- A see-through fin on the roof of a small indoor drone, by which the crew reads its heading from the side.
- Datum: centre of a slot in the roof, at roof level; y rearward, z up.
- The slot is 2.9 mm wide and 16.4 mm long, through a roof 1 mm thick, with 3 mm of free depth.
- Ribs 2 mm high cross the roof. A groove 2.9 mm wide runs through them and ends at y = 14.2.
- Behind that lies an air grille, 1.5 mm above roof level, which must stay open.
- The fin may rise at most 30 mm. Hanging cables should slide over it from the front.
- 100 a year.

Everything this fin needs lies in one plane, so it is cut by laser from clear acrylic sheet with its tab in the same outline. There is no tool to pay for, and the sheet's faces stay clear.

The sheet is 2.5 mm thick and stands in the 2.9 mm groove with 0.2 mm a side, so the ribs keep it upright. The tab is 16 mm long and 2 mm deep. It passes the roof and shows 1 mm inside, where glue can hold it.

The front edge rises from y = -19.5 at about 24°, so a cable slides up and over. The tip stands 18 mm above the roof, well within the 30 allowed.

At the rear the fin leaves the roof at y = 14 and sweeps back from 5 mm up. That keeps its overhang 3.5 mm or more above the grille.

The part in build123d (millimetres):

```python
"""Dorsal fin. Flat as it is cut: x runs rearward, y up. The brief's datum, the slot's centre at roof level, lies at x = -26, y = 35.5."""

from build123d import *

ROOF_H = 35.5
FIN_T, FIN_TAB = 2.5, (-34, -18, 2)
FIN = [(-45.5, ROOF_H), (-12, ROOF_H), (-12, 40.5), (-2.4, 52), (-5.6, 53.5)]


def outline(plane, points):
    """A polygon on a plane, whichever way round its corners are listed."""
    turning = sum(a[0] * b[1] - b[0] * a[1] for a, b in zip(points, [*points[1:], points[0]]))
    with BuildSketch(plane) as sketch:
        Polygon(*(points if turning > 0 else points[::-1]), align=None)
    return sketch.sketch


start, end, depth = FIN_TAB
with BuildPart() as fin:
    tab = [(start, ROOF_H), (start, ROOF_H - depth), (end, ROOF_H - depth), (end, ROOF_H)]
    extrude(outline(Plane.XY, [FIN[0], *tab, *FIN[1:]]), FIN_T)

result = fin.part
```
